Twelve infrared reflex sensors look down at a white line from under our cart. They need something round them that keeps out room light and takes the scrape when a mat edge comes by.

The sensors hang from a board of 170 x 48 mm whose underside is 20 mm above the floor. They are 7 mm tall, in one row at 12 mm pitch, centred across the board and 9 mm ahead of its middle. Each must see straight down and should not be lit by its neighbour's lamp through your part. The board has 3.2 mm holes on 158 x 36 mm, with M3 threads above them. Stay at least 7 mm off the floor, and let nothing stick out below that could catch. It's dry and indoors. We build 60 carts a year with one of these on each.

At 60 a year a mould would never pay, so the hood is printed in black PETG, which is tough enough for a scrape. It must be coloured with carbon black, which stops infrared too; some black dyes let it through. It prints with its floor on the bed and needs no support.

It is a tray of the board's own outline, 11 mm high, so its underside rides 9 mm above the floor. The walls are 2 mm and the floor 1.6 mm, which leaves 9.4 mm inside for sensors 7 mm tall.

Each sensor has its own window, 9 x 14 mm. The 3 mm bars between windows stop only light that slants more than 48° from straight down. The lamps are 13 mm above the floor, so each still lights it up to 14.6 mm to either side, and the next sensor looks down only 12 mm away. The bars therefore don't keep out a neighbour's light that comes back from the floor. How much of it a sensor picks up, and what passes in the 2.4 mm above the bars, is to be tested; if it blurs the line's edge, neighbouring lamps must be lit in turn.

Four bosses, 10 mm square, stand at the board's holes and run into the corner walls. They carry the screws' clamping force straight to the board. The screws enter from below in countersinks, so no head hangs down, and a 0.5 mm chamfer round the lower edge helps it ride over a mat joint.

The model, in CadQuery:

```python
"""Sensor hood, the way up it hangs: z = 0 is its underside, 9 mm above the floor; x = y = 0 is the board's middle, and -y is ahead."""

import cadquery as cq

SIDES = (1, -1)  # left, right
ENDS = (-1, 1)  # front, rear
CLEAR = {3: 3.4, 4: 4.5, 5: 5.5, 6: 6.6, 8: 9}  # ISO 273 medium
CSK_D = {3: 6.72, 5: 11.2}  # ISO 10642
LEAD_IN = 0.5
LINE_COUNT = 12
LINE_PITCH = 12
LINE_ROW = 9
LINE_BOARD = (170, 48)
LINE_HOLE_PITCH = (158, 36)
BOARD_R = 4
HOOD_H = 11
HOOD_WALL = 2
HOOD_FLOOR = 1.6
HOOD_BOSS = 10
HOOD_WINDOW = (9, 14)


def grid(pitch, centre=(0, 0)):
    """The four corners of a rectangular hole pattern."""
    return [(centre[0] + a * pitch[0] / 2, centre[1] + b * pitch[1] / 2) for a in SIDES for b in ENDS]


bosses = (
    cq.Workplane("XY", origin=(0, 0, HOOD_FLOOR))
    .pushPoints(grid(LINE_HOLE_PITCH))
    .rect(HOOD_BOSS, HOOD_BOSS)
    .extrude(HOOD_H)
    .edges("|Z")
    .fillet(HOOD_WALL)
)
cavity = (
    cq.Workplane("XY", origin=(0, 0, HOOD_FLOOR))
    .rect(*[size - 2 * HOOD_WALL for size in LINE_BOARD])
    .extrude(HOOD_H)
    .cut(bosses)
)
windows = (
    cq.Workplane("XY", origin=(0, -LINE_ROW, 0))
    .rarray(LINE_PITCH, 1, LINE_COUNT, 1)
    .rect(*HOOD_WINDOW)
    .extrude(HOOD_FLOOR)
    .edges("|Z")
    .fillet(1.5)
)

hood = (
    cq.Workplane("XY")
    .rect(*LINE_BOARD)
    .extrude(HOOD_H)
    .edges("|Z")
    .fillet(BOARD_R)
    .faces("<Z")
    .edges()
    .chamfer(LEAD_IN)
    .cut(cavity)
    .cut(windows)
    .faces("<Z")
    .workplane(origin=(0, 0, 0))
    .pushPoints(grid(LINE_HOLE_PITCH))
    .cskHole(CLEAR[3], CSK_D[3], 90)
)

result = hood
```
